A tracking antenna turns on a fixed upright spindle. Its base plate needs a bearing carrier.

Heights are from the base plate's top face:
- Two 6805 ball bearings, 25 × 37 × 7 mm. The lower one sits from 2 to 9 mm, the upper from 19 to 26 mm.
- The lower bearing is pressed in from below and the upper from above.
- The base plate is 6 mm thick, with three 4.5 mm holes on a 60 mm circle. M4 × 12 screws come up through them.
- A bracket stands over the carrier, with 82 mm clear between its legs.
- Wind and unbalanced weight tip the head with about 6 N m.
- The head must turn smoothly without rocking, outdoors but under a cover.

Make 40 a year.

Both bearing seats must be round and in line, so the carrier is turned from 6061 bar.

The bearings' middles are 17 mm apart, so 6 N m puts about 350 N on each, which is light for this size. The seats are 36.98 mm, a slight press fit on the 37 mm rings, so the head does not rock. Between them the bore narrows to 34 mm and leaves a shoulder for each outer ring. Each bearing is pressed in from its own end until it stops.

A flange 72 mm across and 8 mm thick stands on the base plate and passes between the bracket's legs. Three M4 threads go right through it; the screws reach 6 mm into them. Above the flange the body is 46 mm across, which leaves 4.5 mm of wall round the upper bearing.

The model, in build123d:

```python
"""Pan housing."""

import math
from functools import cache
from build123d import *

TIGHT = 0.02  # a bearing's seat is so much smaller than its outer ring
PAN_BEARING_Z = (36, 53)
BASE = (344, 130, 6)
BASE_Z = 28
HOUSING_BOLT = 30


def rod(a, b, d, d_end=None):
    """A cylinder or cone from a to b."""
    run = Vector(b) - Vector(a)
    at = Plane(origin=a, z_dir=run)
    return Solid.make_cone(d / 2, d_end / 2, run.length, at) if d_end else Solid.make_cylinder(d / 2, run.length, at)


def cut(*solids):
    add(solids, mode=Mode.SUBTRACT)


def turned(*profile):
    """A round body about Z from its (radius, z) outline."""
    return Solid.revolve(Face(Wire.make_polygon([(r, 0, z) for r, z in profile])), 360, Axis.Z)


BASE_TOP = BASE_Z + BASE[2]
HOUSING_SCREWS = [(HOUSING_BOLT * math.cos(a), HOUSING_BOLT * math.sin(a)) for a in (math.radians(30 + 120 * k) for k in range(3))]


@cache
def make_pan_housing():
    """Holds the two 6805 bearings. Z = 0 lies 34 mm below the base plate's top face."""
    (low, high), seat = PAN_BEARING_Z, (37 - TIGHT) / 2
    with BuildPart() as housing:
        add(turned((seat, BASE_TOP), (HOUSING_BOLT + 6, BASE_TOP), (HOUSING_BOLT + 6, BASE_TOP + 8), (23, BASE_TOP + 8), (23, high + 7), (seat, high + 7), (seat, high), (17, high), (17, low + 7), (seat, low + 7)))
        cut(*[rod((x, y, 0), (x, y, 50), 4) for x, y in HOUSING_SCREWS])
    return housing.part


result = make_pan_housing()
```
